A plasma head moves up and down under a fixed extraction pipe. This part leads the head's exhaust into the pipe at every height.

Datum: z = 0 on top of the head's beam, with the head at its normal working height.

- The beam is aluminium, with a round pocket of 70 mm diameter and 10 mm depth. A 20 mm hole in the pocket's floor lets about 18 m³/h through.
- The fixed pipe is coaxial, has a 77 mm bore and starts at z = 70.
- The head travels from 1.5 mm below to 48.5 mm above its working height.
- Overlap with the pipe: at least 40 mm everywhere.
- No rubbing: at least 3 mm of play all round, because the head may lean slightly.
- The exhaust carries ozone, so no rubber or glue.
- Ten needed each year.

This is a short tube that stands in the beam and slides inside the pipe without touching it. With ozone ruling out seals and glue, a press fit holds it. It is turned from 6061-T6 tube and anodised.

The lowest 12 mm measure 70.1 mm, which grips the 70 mm pocket by 0.1 mm. Above that it tapers to 69.5 mm, leaving 3.75 mm of play all round in the pipe. The bore is 66 mm, and 18 m³/h passes it at only about 1.5 m/s.

It is 130 mm long. From the pocket's floor at z = −10 it reaches z = 120, so it overlaps the pipe by 50 mm in work and by 48.5 mm at the lowest position. The ends have small outer chamfers to lead them in.

The model, in build123d:

```python
"""Exhaust neck. Here z = 0 is its foot, on the pocket's floor: 10 below the brief's datum."""

from functools import cache
from build123d import *

NECK_D = 70
LIGHT_GRIP = 0.1


def half_section(rows):
    """Half the section of a round piece, from rows of (diameter, z) or (diameter, z, chamfer)."""
    corners, points = [Vector(row[0] / 2, row[1]) for row in rows], []
    for k, row in enumerate(rows):
        near = corners[k - 1], corners[(k + 1) % len(rows)]
        points += [corners[k] + (p - corners[k]).normalized() * row[2] for p in near] if len(row) > 2 else [corners[k]]
    with BuildSketch(Plane.XZ) as section:
        Polygon(*points, align=None)
    return section.sketch


@cache
def make_exhaust_neck():
    with BuildPart() as neck:
        revolve(half_section([(NECK_D - 4, 0), (NECK_D + LIGHT_GRIP, 0, 0.5), (NECK_D + LIGHT_GRIP, 12), (NECK_D - 0.5, 14), (NECK_D - 0.5, 130, 0.5), (NECK_D - 4, 130)]), Axis.Z)
    return neck.part


result = make_exhaust_neck()
```
